When a 650 kg sweeper backs into a wall at 0.3 m/s, a steel corner guard should touch first, and this part holds that guard off the chassis. It is joined to the outer face of an upright side plate and reaches outward from it. The guard lies flat on top, its underside 262.2 mm above the road, and is held by two M6 screws 17.2 and 39.2 mm out from the plate. The 29 J of the touch is taken as 6 kN, acting forward up to 60 mm from the plate. It must end within 70 mm of the plate and stay at least 5 mm clear of an axle whose top is 223 mm above the road. Both rear corners have one, 400 a year in all.

The push bends the part about an upright axis, so the longer side of the section lies along the push. A tube of 38.1 × 25.4 × 3 mm with rounded corners has 3070 mm³ that way, and 6 kN × 60 mm gives 117 MPa at the plate. Turned on edge it would see 151 MPa.

The plate itself can't take this. It is 4.76 mm thick and only 64 mm high where it runs forward from the tube, and the same 360 N m bends it flatwise at about 1500 MPa, six times the yield of S235. The tube also stands 1 mm past the plate's rear edge, so its pulled side has no room for a full fillet weld. So the side plate's designer is asked for a solid steel bar, 38 mm wide outward, 19 mm high and 120 mm long, in front of each tube, level with its underside, and welded to the tube and along the plate. It is a piece of its own, because the same tube, turned half round, serves the other corner. It reaches to where a cross bar and the bin's runner stiffen the plate from inside, and carries the push at 62 MPa. The pedal switch's lead runs there, and the harness's designer is asked to raise it 16 mm to lie on the bar, where the tail panel leaves 6 mm for its 4 mm. Beside the bar the side panel leaves only 3 mm.

S235 tube is sawn square to 61.2 mm and welded to the plate. That is 22 mm beyond the outer screw, so the guard rests on tube on both sides of it. The underside stands nearly 14 mm above the axle.

The two threads are cut in the upper wall only. Its 3 mm gives M6 three turns, which is enough to hold the guard down. There is no nut to reach for inside a closed tube. The outer end stays open for a push-in plug.

The screws can't pass on the push, though. At 60 mm from the plate it acts beyond both, so the outer one gets 6 kN × 42.8 / 22 = 11.7 kN. An M6 of class 8.8 shears at about 9.6 kN, and the 3 mm wall would see 650 MPa in its hole. So the guard's designer is asked for a steel lip welded under it, 10 mm thick, 12 mm deep and 55 mm long, from 5 to 60 mm from the plate. The guard is one flat piece, turned over for the right side, so the right one gets its lip on the other face. The lip is pushed up against the tube's rear face before the screws are tightened, and the push then goes straight into the tube.

The model below is the tube alone; its flat front and rear faces suit the bar and the lip. Until both of these are on the machine, the corner can't take the touch.

The part in build123d (millimetres):

```python
"""Outrigger, drawn for the left side. y is measured from the middle of the machine, x and z from the middle of the tube."""

from build123d import *

CUT = Mode.SUBTRACT
GUARD_BOLT_Y = (327, 349)
OUTRIGGER_Y = 371


def drill(places, diameter, depth):
    """Holes that reach depth to either side of each place."""
    with Locations(places):
        Cylinder(diameter / 2, 2 * depth, mode=CUT)


def side_plane(y):
    """Sketches on it are drawn in x and z; its normal points to the right."""
    return Plane.XZ.offset(-y)


T5 = 4.76
TUBE = 25.4
BAR = 38.1
TUBE_WALL = 3


def box_section(w, h, wall=TUBE_WALL):
    with BuildSketch() as section:
        RectangleRounded(w, h, 1.5 * wall)
        RectangleRounded(w - 2 * wall, h - 2 * wall, 0.5 * wall, mode=CUT)
    return section.sketch


RAIL_Y = 305
PLATE_Y = RAIL_Y + T5  # outer face of the side plates

with BuildPart() as tube:
    extrude(side_plane(OUTRIGGER_Y) * box_section(BAR, TUBE), OUTRIGGER_Y - PLATE_Y)
    drill([(0, y, TUBE / 2) for y in GUARD_BOLT_Y], 6, 6)

result = tube.part
```
